In the centre of a gripper a rod carries the customer's pad and pushes workpieces home. It slides 5 mm at up to 60 strokes a minute, against a spring of 11 to 15 N.

Taking the gripper's face as zero and forward as positive: the rod runs in a fixed stainless tube, bore 10.02 mm, from -52 to +9. The pad seats at +21 with the rod fully out and has an M5 stud. The customer must be able to hold the rod while tightening it, and nothing that interrupts the round surface may enter the tube. At the back, a spring holder has a recess 10 mm across whose floor is at -59, and an M4 screw reaches 7 mm forward from that floor.

No lubrication can be counted on after the first grease. We'll need 1,000 a year.

Pad seat and holder fix the length at 80 mm. The rod is 9.92 mm in diameter, 0.1 under the tube's bore, so it slides freely but keeps the pad near the centre.

Stainless on stainless tends to gall, and the grease won't last for ever. I therefore turn the rod from stainless 303, grind it centreless and hard chrome it.

The tip has an M5 thread 10 mm deep, with a 6 mm countersink. Two spanner flats, 8 mm apart and 4 long, let the customer hold it. They run out at 45° and end about 5 mm behind the tip. With the rod pushed in by 5 mm that is at +11, still 2 mm in front of the tube.

The tail has an M4 thread 9 mm deep for the screw's 7 mm. Both ends are chamfered 0.3 mm.

The part in OpenSCAD (millimetres):

```openscad
// Push rod. Origin: the middle of its tail.

$fn = 96;
eps = 0.01;

RUN = 0.08;  // play of a greased slide, before coating
EDGE = 0.3;
DRILL_POINT = 140;  // carbide drills
// Threads: [d, pitch, drill]
M4 = [4, 0.7, 3.3];
M5 = [5, 0.8, 4.2];
DRILL_PAST = 3;  // pitches drilled beyond a blind thread
GUIDE_L = 22;
BODY_L = 34;
BODY_Z = -GUIDE_L;
HOUSING_Z = BODY_Z - BODY_L;
HOUSING_FLOOR = 1.5;
ROD_D = 10;
ROD_PROUD = 21;
FLATS = 8;
FLATS_L = 4;
TIP_SINK_D = 6;
TIP_TAP = 10;
TAIL_TAP = 9;
HOLDER_SEAT = 1.5;
HOLDER_Z = HOUSING_Z - HOUSING_FLOOR;
ROD_Z = HOLDER_Z - HOLDER_SEAT;
ROD_L = ROD_PROUD - ROD_Z;

// A solid of revolution through [diameter, z] points.
module turned(points) {
    rotate_extrude()
        polygon([for (p = points) [p[0] / 2, p[1]]]);
}

function point_length(d) = d / 2 / tan(DRILL_POINT / 2);

function drill_depth(thread, depth) = depth + DRILL_PAST * thread[1];

// A countersunk blind thread down from z = 0.
module tapped_hole(thread, depth, sink = undef) {
    d = thread[0];
    drill = thread[2];
    sink_d = is_undef(sink) ? d + 2 * EDGE : sink;
    drilled = drill_depth(thread, depth);
    turned([
        [0, eps],
        [sink_d, eps],
        [sink_d, 0],
        [d, (d - sink_d) / 2],
        [d, -depth],
        [drill, -depth],
        [drill, -drilled],
        [0, -drilled - point_length(drill)]
    ]);
}

d = ROD_D - RUN;

difference() {
    turned([
        [0, 0],
        [d - 2 * EDGE, 0],
        [d, EDGE],
        [d, ROD_L - EDGE],
        [d - 2 * EDGE, ROD_L],
        [0, ROD_L]
    ]);

    translate([0, 0, ROD_L])
        tapped_hole(M5, TIP_TAP, TIP_SINK_D);

    // Spanner flats, which run out at 45 degrees
    for (side = [0, 1])
        mirror([side, 0, 0])
            rotate([90, 0, 0])
                linear_extrude(2 * ROD_D, center = true)
                    polygon([
                        [FLATS / 2, ROD_L + eps],
                        [FLATS / 2, ROD_L - FLATS_L],
                        [FLATS, ROD_L - FLATS_L - FLATS / 2],
                        [FLATS, ROD_L + eps]
                    ]);

    rotate([180, 0, 0])
        tapped_hole(M4, TAIL_TAP);
}
```
